- Locks a nose into a coupling with a click, without being touched, and lets it go under the thumb.
- Datum: the coupling's mouth, z = 0, and its axis.
- Slot across the body: 14 mm wide, z = 2.0 to 4.2, between flats 6.6 mm either side of the axis. On the far side it widens past 4.6 mm from the axis, leaving two ledges. The flats end at z = 6; behind lies a 13 mm barrel.
- Nose, seated: notch Ø6.9 mm from z = 1.5 to 4.6, shoulder Ø9.0 to 5.1, then a cone to Ø6.3 at 10.3. It floats 0.125 mm a side.
- Pull on the nose: 15 N.
- Press at most 12 N; push-in at most 15 N, of which an O-ring takes 6 N.
- Months at rest, gamma sterilised, wiped with ethanol.
- 20,000 a year.

Plate, thumb pad and spring are one injection moulding. PVDF is springy and slippery and withstands gamma, which would embrittle acetal.

The plate is 1.9 mm thick and 13.7 mm wide. Its 9.7 mm window lies 1.3 mm off the axis, so the far edge, which a slit divides, stands about 3.6 mm from it and catches the 4.5 mm shoulder by 0.9 mm, or 0.8 mm with the float. A 1.3 mm press centres the window, and a shoulder stops it there. A funnel in the plate leads the entering cone onto the edge.

The leaf, 0.95 mm thick, turns back under the pad and presses on the flat close to the plate, so that the plate doesn't cock. It is preloaded by 0.6 mm. I estimate 3 N at rest and 10 N at the stop; both need testing, as the preload will creep.

The slit, 2 mm wide, makes the far end a fork. Its hooks overlap the ledges by 0.7 mm each and come free only when both prongs are squeezed.

The part in CadQuery (millimetres):

```python
"""Thumb latch."""

from math import cos, radians, sin, sqrt, tan
import cadquery as cq

HEAD_D = 19
HEAD_FLAT = 6.6
SLOT_Z, SLOT_T, SLOT_W, PLAY = 2, 2.2, 14, 0.15
LATCH_TRAVEL, WINDOW_D, FUNNEL_D, EDGE_T = 1.3, 9.7, 9.4, 0.5
FORK_SLIT, HOOK_X, HOOK_H = 2, -4.6, 0.85
PAD_X, PAD_T, PAD_W, PAD_Z, PAD_L, PAD_R, PAD_DISH = 12.6, 1.6, 14.6, 1, 12, 3, 0.4
LEAF_T, LEAF_R, LEAF_LEAN, LEAF_PRELOAD, NIB_R, NIB_Z = 0.95, 1.2, 12, 0.6, 0.5, 5.3
DRAFT = 0.6
LEAF_BEND = cq.Vector(PAD_X - PAD_T - LEAF_R, PAD_Z + PAD_L - LEAF_T - LEAF_R)  # in the latch's side view: where the leaf turns back under the pad


def on_bend(radius, angle):
    """A point of the leaf's bend, in the latch's side view."""
    return LEAF_BEND + cq.Vector(radius * cos(radians(angle)), radius * sin(radians(angle)))


def drafted(profile, width):
    """A side view's outline, made solid to the given width on both sides of the middle, with draft."""
    middle = profile.val()
    edge = middle.offset2D(-width * tan(radians(DRAFT)), "intersection")[0].translate(cq.Vector(0, -width, 0))
    half = cq.Solid.makeLoft([middle, edge])
    return cq.Workplane(obj=half).mirror("XZ", union=True)


def latch_window():
    """At rest its far edge lies in the plug's notch, and a funnel on the socket's axis leads onto that edge; a slit makes the plate a fork."""
    front, edge = SLOT_Z + PLAY, WINDOW_D / 2 - LATCH_TRAVEL
    top = SLOT_Z + SLOT_T - PLAY - EDGE_T
    slit = cq.Workplane("XY", origin=(-HEAD_D / 2, 0, SLOT_Z)).rect(HEAD_D, FORK_SLIT).extrude(SLOT_T)
    window = cq.Workplane("XY", origin=(LATCH_TRAVEL, 0, SLOT_Z)).circle(WINDOW_D / 2).extrude(SLOT_T)
    funnel = (
        cq.Workplane("XZ")
        .polyline([(0, SLOT_Z), (FUNNEL_D / 2, SLOT_Z), (FUNNEL_D / 2, front), (edge - 0.05, top), (0, top)])
        .close()
        .revolve(360, (0, 0, 0), (0, 1, 0))
    )
    return slit.union(window).union(funnel)


front, back, under, end, side = SLOT_Z + PLAY, SLOT_Z + SLOT_T - PLAY, PAD_X - PAD_T, PAD_Z + PAD_L, SLOT_W / 2 - PLAY
stop, nib = HEAD_FLAT + LATCH_TRAVEL, cq.Vector(HEAD_FLAT - LEAF_PRELOAD + NIB_R, NIB_Z)

# where the leaf's outer side runs into the nib
inner, outer = on_bend(LEAF_R, 180 - LEAF_LEAN), on_bend(LEAF_R + LEAF_T, 180 - LEAF_LEAN)
tip = nib + cq.Vector(NIB_R - LEAF_T, 0)
leaf = (outer - tip).normalized()
along = (nib - tip).dot(leaf)
meet = tip + leaf * (along + sqrt(along**2 - (nib - tip).Length ** 2 + NIB_R**2))

# thumb pad and leaf spring, as moulded: the nib presses on the head beside the plate, so that the plate doesn't cock
pad_profile = (
    cq.Workplane("XZ")
    .moveTo(PAD_X, PAD_Z)
    .lineTo(under, PAD_Z)
    .lineTo(under, LEAF_BEND.y)
    .threePointArc(on_bend(LEAF_R, 90), inner)
    .lineTo(nib.x + NIB_R, nib.y)
    .threePointArc((nib.x, nib.y - NIB_R), meet)
    .lineTo(outer.x, outer.y)
    .threePointArc(on_bend(LEAF_R + LEAF_T, 135), on_bend(LEAF_R + LEAF_T, 90))
    .lineTo(PAD_X, end)
    .threePointArc((PAD_X - PAD_DISH, (PAD_Z + end) / 2), (PAD_X, PAD_Z))
    .close()
)
pad = (
    cq.Workplane("YZ")
    .rect(PAD_W, end, centered=(True, False))
    .extrude(PAD_X)
    .edges("|X and >Z")
    .fillet(PAD_R)
)
latch = drafted(pad_profile, PAD_W / 2).intersect(pad)

# plate: a shoulder ends the press
plate_profile = (
    cq.Workplane("XZ")
    .polyline([(under + 0.5, PAD_Z + 0.2), (under + 0.5, back), (-HEAD_FLAT, back), (-HEAD_FLAT, front), (stop, front), (stop, PAD_Z + 0.2)])
    .close()
)
latch = latch.union(drafted(plate_profile, side))

# hooks: the latch comes out only if both prongs are squeezed together
hooks = (
    cq.Workplane("XY", origin=(0, 0, (front + back) / 2))
    .polyline([(HOOK_X, -side - HOOK_H), (HOOK_X, side + HOOK_H), (HOOK_X - 0.4, side + HOOK_H), (-HEAD_FLAT, side), (-HEAD_FLAT, -side), (HOOK_X - 0.4, -side - HOOK_H)])
    .close()
    .extrude((back - front) / 2 - side * tan(radians(DRAFT)), both=True)
)
latch = latch.union(hooks).cut(latch_window())

result = latch
```
